Between the driven shaft and the plastic wheel of a soccer robot sits the part wanted here. It passes on torque and keeps the wheel centred.

All distances run outward along the axle from the outer bearing's face.
- Shaft: 15 mm diameter up to 17.5 mm, with an M6 thread in its end. A screw and a 20 mm washer clamp everything against the bearing's inner ring, which is 23.8 mm across.
- Key: 5 mm wide, from 2 to 16 mm, its top 9.5 mm from the axis.
- Wheel: web from 8 to 18 mm, bore 23.6 mm, four 4.5 mm holes on a 36 mm circle at 45 degrees to the key. M4 screws enter from outside.
- Room behind the web: 52 mm diameter. The fixed bearing housing ends at 0.
- Torque 6 N m peak; wheel load 100 N, plus knocks.
- Indoor carpet dust.
- 24 a year.

Torque enters at the key and leaves through four screws, and the clamp force must not pass through the plastic. A hub turned from 6061-T6 does this, with its keyway broached and a thin black anodised layer.

The boss is 23.5 mm in diameter. It fits the wheel's bore with 0.1 mm of play and touches only the bearing's inner ring. It is 18.5 mm long: 1 mm past the shaft's end, so the washer clamps the hub.

A 48 mm flange from 2 to 8 mm backs the web and keeps 2 mm from the fixed housing. Its 6 mm thickness takes the M4 threads. Each screw carries 6 N m / 18 mm / 4 = 83 N.

On the key, 6 N m / 7.5 mm = 800 N over 9 x 2 mm gives 44 MPa. About 1.6 mm of wall remains at the keyway's corners.

The model, in build123d:

```python
"""Wheel hub."""

from math import cos, radians, sin, tan
from build123d import *

CORE_AT = 180
CORE_T = 30
CORE_WEB = 10
UPRIGHT_AT = 156
UPRIGHT_T = 12
UPRIGHT_OUT = UPRIGHT_AT + UPRIGHT_T
HOUSING_L = 24
BEARING_W = 7
BEARING_AT = (UPRIGHT_OUT + 1, UPRIGHT_OUT + HOUSING_L - BEARING_W)
SHAFT_END = 15
KEY_W = 5
HUB_AT, HUB_BOSS, HUB_FLANGE, HUB_FLANGE_T, HUB_L, HUB_PCD = BEARING_AT[1] + BEARING_W, 23.5, 48, 6, 18.5, 36
HUB_FACE = CORE_AT + CORE_T - CORE_WEB - HUB_AT
PITCH = {3: 0.5, 4: 0.7, 5: 0.8, 6: 1, 8: 1.25}
TAP_DRILL = {3: 2.5, 4: 3.3, 5: 4.2, 6: 5, 8: 6.8}
POINT = 0.3  # height of a drill's point, in diameters
DOWN = (0, 0, -1)


def bends_of(points, closed):
    """For each corner (x, y, radius) of a line: where its rounding starts, its middle and where it ends."""
    out = []
    for k, p in enumerate(points):
        here = Vector(p[0], p[1])
        if len(p) < 3 or not p[2] or not closed and k in (0, len(points) - 1):
            out.append((here, None, here))
            continue
        back, on = ((Vector(*q[:2]) - here).normalized() for q in (points[k - 1], points[(k + 1) % len(points)]))
        half = radians(back.get_angle(on)) / 2
        reach = p[2] / tan(half)
        out.append((here + back * reach, here + (back + on).normalized() * (p[2] / sin(half) - p[2]), here + on * reach))
    return out


def outline(points):
    """A face through corners (x, y) or (x, y, radius)."""
    if sum(a[0] * b[1] - a[1] * b[0] for a, b in zip(points, points[1:] + points[:1])) < 0:
        points = points[::-1]
    corners, edges = bends_of(points, True), []
    for (start, middle, end), following in zip(corners, corners[1:] + corners[:1]):
        if middle is not None:
            edges.append(Edge.make_three_point_arc(start, middle, end))
        if (following[0] - end).length > 1e-6:
            edges.append(Edge.make_line(end, following[0]))
    return Face(Wire(edges))


def spun(points):
    """The half section (radius, z) of a round piece, ready to revolve about z."""
    return Plane.XZ * outline(points)


def polar(r, angle):
    return r * cos(radians(angle)), r * sin(radians(angle))


def facing(at, way, x_dir=None):
    """A place whose z points along way."""
    return Plane(origin=at, x_dir=x_dir, z_dir=way).location


def plain(at, along, d, depth):
    return {"at": tuple(at), "along": tuple(along), "d": d, "depth": depth}


def tapped(at, along, size, depth):
    return {**plain(at, along, TAP_DRILL[size], depth + 3 * PITCH[size]), "tap": size, "tap_depth": depth}


def tapped_through(at, along, size, t):
    return tapped(at, along, size, t + 2.5 * PITCH[size])


def drilling(holes):
    """What a table of holes takes away."""
    cuts = []
    for h in holes:
        r = h.get("ream", h["d"]) / 2
        mouth = h.get("tap", 2 * r) / 2
        side = [(h["countersink"] / 2, 0), (mouth, h["countersink"] / 2 - mouth)] if "countersink" in h else [(mouth, 0)]
        if "tap" in h:
            side += [(mouth, h["tap_depth"]), (r, h["tap_depth"])]
        shape = spun([(0, 0), *side, (r, h["depth"]), (0, h["depth"] + 2 * r * POINT)])
        cuts.append(Solid.revolve(shape, 360, Axis.Z).moved(facing(h["at"], h["along"])))
    return cuts


HUB_KEYWAY = (KEY_W + 0.02, SHAFT_END / 2 + 2.3)
HUB_HOLES = [tapped_through((*polar(HUB_PCD / 2, a), HUB_FACE), DOWN, 4, HUB_FLANGE_T) for a in (45, 135, 225, 315)]
HUB_SECTION = [
    (SHAFT_END / 2 + 0.5, 0), (HUB_BOSS / 2, 0), (HUB_BOSS / 2, HUB_FACE - HUB_FLANGE_T), (HUB_FLANGE / 2, HUB_FACE - HUB_FLANGE_T), (HUB_FLANGE / 2, HUB_FACE), (HUB_BOSS / 2, HUB_FACE),
    (HUB_BOSS / 2, HUB_L - 0.5), (HUB_BOSS / 2 - 0.5, HUB_L), (SHAFT_END / 2, HUB_L), (SHAFT_END / 2, 0.5)]

with BuildPart() as hub:
    revolve(spun(HUB_SECTION), Axis.Z)
    Box(HUB_KEYWAY[1], HUB_KEYWAY[0], HUB_L, align=(Align.MIN, Align.CENTER, Align.MIN), mode=Mode.SUBTRACT)
    add(drilling(HUB_HOLES), mode=Mode.SUBTRACT)

result = hub.part
```
